- Ties a folding toy hood's cover to the leg of its middle frame, so that the two move together.
- The leg is steel strip, 12 x 2 mm. Distances run along it from its pivot.
- The seam between the cover's two panels follows the leg and is free for sewing from 90 to 290 mm.
- Only 0.5 mm is left between the strip's outer face and the cover.
- The strip is pushed in lengthways after sewing, then glued.
- When the hood folds, the next frame comes to rest against this one's edge.
- Load: the cover's pull as the hood is raised. Gets damp.
- One on each side: 4,000 a year.

A folded sleeve spreads the cover's pull along the leg, where a few stitches round the strip would tear out. It is 200 mm long, the whole free run of the seam.

The gap to the cover allows one layer of 0.5 mm, so the sleeve is thin fabric tape. Its two edges meet on the inner face, 0.6 mm apart. They don't overlap, so it is one layer thick everywhere, also where the next frame lands.

Inside it is 2 mm high, close on the strip's faces for the glue. The folds are round and leave 1 mm at each edge of the strip, so that it can be pushed through after sewing. Laid flat, the tape is a plain rectangle of about 31 x 200 mm, which is laser-cut, and the same piece serves both sides.

The part in FreeCAD (millimetres):

```python
"""Bow casing. A sleeve round the middle bow's leg, sewn into the seam between the panels.

z runs along the leg, with z = 0 at the sleeve's mid-length, 190 from the pivot; -y is the inner face.
"""

import FreeCAD as App
import Part
from FreeCAD import Vector

BOW_W = 12
BOW_T = 2
CASING_T = 0.5
CASING_L = 200

r = (BOW_T + CASING_T) / 2


def slot(length, width, height):
    """Round-ended bar along z, centred on the origin; length is overall, along x."""
    b = width / 2
    a = length / 2 - b
    z = -height / 2
    edges = [
        Part.LineSegment(Vector(-a, -b, z), Vector(a, -b, z)).toShape(),
        Part.Arc(Vector(a, -b, z), Vector(a + b, 0, z), Vector(a, b, z)).toShape(),
        Part.LineSegment(Vector(a, b, z), Vector(-a, b, z)).toShape(),
        Part.Arc(Vector(-a, b, z), Vector(-a - b, 0, z), Vector(-a, -b, z)).toShape(),
    ]
    return Part.Face(Part.Wire(edges)).extrude(Vector(0, 0, height))


sleeve = slot(BOW_W + BOW_T + 2 * CASING_T, BOW_T + 2 * CASING_T, CASING_L)
bore = slot(BOW_W + BOW_T, BOW_T, CASING_L + 2)
slit = Part.makeBox(
    2 * 0.3, 2 * CASING_T, CASING_L + 2, Vector(-0.3, -r - CASING_T, -CASING_L / 2 - 1)
)

result = sleeve.cut(bore).cut(slit)
Part.show(result)
```
